In the middle of a servo's gear train this small gear turns on a fixed, greased 3 mm m6 pin at up to 940 rpm and passes on 1.28 N m for a second at a time, and about a quarter of that for long spells. Measured from the rear thrust shim, it has 18.0 mm of length before the front shim; it drives a hardened wheel of 39 teeth, module 0.7, profile shift −0.35, at 17.5 mm centres, which lies between 13.3 and 17.9 mm. Its own torque comes from a tempered steel wheel, 4 mm wide, that sits against the rear shim and has an 11-toothed internal spline of module 0.7, shift +0.35, 8.20 mm across its largest diameter; 3,000 a year.

Eleven teeth of module 0.7 with a shift of +0.35 suit the 39-tooth wheel at 17.5 mm. The tooth force is 1.28 / 0.00385 = 332 N. On the wheel's 4.5 mm face that makes about 1,650 MPa of flank pressure at the peak and half as much in lasting use, so the pinion is case-hardened 16MnCr5.

The teeth are hobbed from end to end. Over the first 4 mm they are turned down to 8.22 mm, and this stub is the spline for the driving wheel: 0.02 mm of press on the tips centres it, and the flanks take the torque. No key or separate hub is needed.

The tips are cut back by 0.07 mm, to 9.45 mm across, which leaves them wide enough to harden. The bore is ground to 3.05 mm, about 0.04 over the pin, and runs directly on it. A bush would eat into the 1.7 mm of steel under the tooth roots. At 17.85 mm long, it has 0.15 mm of end play.

The model, in build123d:

```python
"""Second pinion."""

import math
from build123d import *

def polar(centre, length, angle):
    """The point at that length and angle from centre."""
    return centre[0] + length * math.cos(math.radians(angle)), centre[1] + length * math.sin(math.radians(angle))


LEAD_IN = 0.3  # chamfer at the mouths of seats and holes
STAGES = {1: (0.5, 10, 55, 0.4), 2: (0.5, 15, 55, 0.3), 3: (0.7, 11, 39, 0.35), 4: (1, 10, 32, 0.4)}
PRESSURE_ANGLE = 20
BACKLASH = 0.03  # taken off each tooth
TIP_CUT = 0.1  # modules off each pinion's addendum, so that the tips are wide enough to harden
END_PIN_D = 3
PRESS = 0.02
PIN_PLAY = 0.05  # a pinion's ground bore over its pin's nominal size; 0.04 on the m6 pin
SHIM_T, END_PLAY = 0.3, 0.15
FIRST_Z = -1.8
FIRST_L = 7.8
THIRD_Z = FIRST_Z + FIRST_L + END_PLAY + SHIM_T
THIRD_L = 13.1
THIRD_TOP = THIRD_Z + THIRD_L
SECOND_Z, SECOND_FACE, SECOND_SEAT = 1.7, 4, 8.2
SECOND_L = THIRD_TOP - SECOND_Z
FLANGE_L = 100


def tip_d(module, teeth, shift):
    return module * (teeth + 2 + 2 * shift)


def root_d(module, teeth, shift):
    return module * (teeth - 2.5 + 2 * shift)


def pinion_of(stage):
    module, teeth, _, shift = STAGES[stage]
    return module, teeth, shift


def pinion_tip(stage):
    module, teeth, shift = pinion_of(stage)
    return tip_d(module, teeth, shift - TIP_CUT)


def toothed(module, teeth, shift, thinner=BACKLASH, tip=None, root=None):
    """Involute teeth, the first on +X; tip and root are diameters."""
    alpha = math.radians(PRESSURE_ANGLE)
    base = module * teeth / 2 * math.cos(alpha)
    outer, inner = (tip or tip_d(module, teeth, shift)) / 2, (root or root_d(module, teeth, shift)) / 2
    at_pitch = (math.pi / 2 + 2 * shift * math.tan(alpha) - thinner / module) / teeth
    start = max(base, inner)

    def half(radius):
        roll = math.acos(min(base / radius, 1))
        return math.degrees(at_pitch + math.tan(alpha) - alpha - math.tan(roll) + roll)

    def spot(radius, middle, side):
        return polar((0, 0), radius, middle + side * half(radius))

    edges, step = [], 360 / teeth
    for middle in (k * step for k in range(teeth)):
        for side in (-1, 1):
            edges.append(Edge.make_three_point_arc(*(spot(r, middle, side) for r in (start, (start + outer) / 2, outer))))
            if start > inner:
                edges.append(Edge.make_line(spot(inner, middle, side), spot(start, middle, side)))
        edges.append(Edge.make_three_point_arc(*(spot(outer, middle, side) for side in (-1, 0, 1))))
        edges.append(Edge.make_three_point_arc(spot(inner, middle, 1), polar((0, 0), inner, middle + step / 2), spot(inner, middle + step, -1)))
    face = Face(Wire.combine(edges)[0])
    return face if face.normal_at().Z > 0 else -face


def turned(*outline):
    """A solid of revolution about Z through points (diameter, z)."""
    with BuildPart() as solid:
        with BuildSketch(Plane.XZ):
            corners = [(d / 2, z) for d, z in outline]
            area = sum(a[0] * b[1] - b[0] * a[1] for a, b in zip(corners, corners[1:] + corners[:1]))
            Polygon(*(corners if area > 0 else corners[::-1]), align=None)
        revolve(axis=Axis.Z)
    return solid.part


def pinion_outline(stage, length, face, seat, spline=()):
    """A pinion's blank from the end that takes the wheel, as (diameter, z)."""
    tip, start = pinion_tip(stage), spline[-1][1] if spline else 0
    return [*spline, (seat + PRESS - 2 * LEAD_IN, start), (seat + PRESS, start + LEAD_IN), (seat + PRESS, face),
            (tip, face), (tip, length - LEAD_IN), (tip - 2 * LEAD_IN, length)]


STANCE = Location((0, 0, FLANGE_L / 2), (90, 0, 0))


def spot(x, y, z):
    return (STANCE * Pos(x, y, z)).position


stage = 3
length = SECOND_L
face = SECOND_FACE
seat = SECOND_SEAT
bore = END_PIN_D + PIN_PLAY
spline = ()

mouth = bore + 2 * LEAD_IN
with BuildPart() as pinion:
    add(turned((mouth, 0), *pinion_outline(stage, length, face, seat, spline), (mouth, length), (bore, length - LEAD_IN), (bore, LEAD_IN)))
    with BuildSketch():
        add(toothed(*pinion_of(stage), tip=tip_d(*pinion_of(stage)) + 0.05))
    extrude(amount=length, mode=Mode.INTERSECT)

result = pinion.part
```
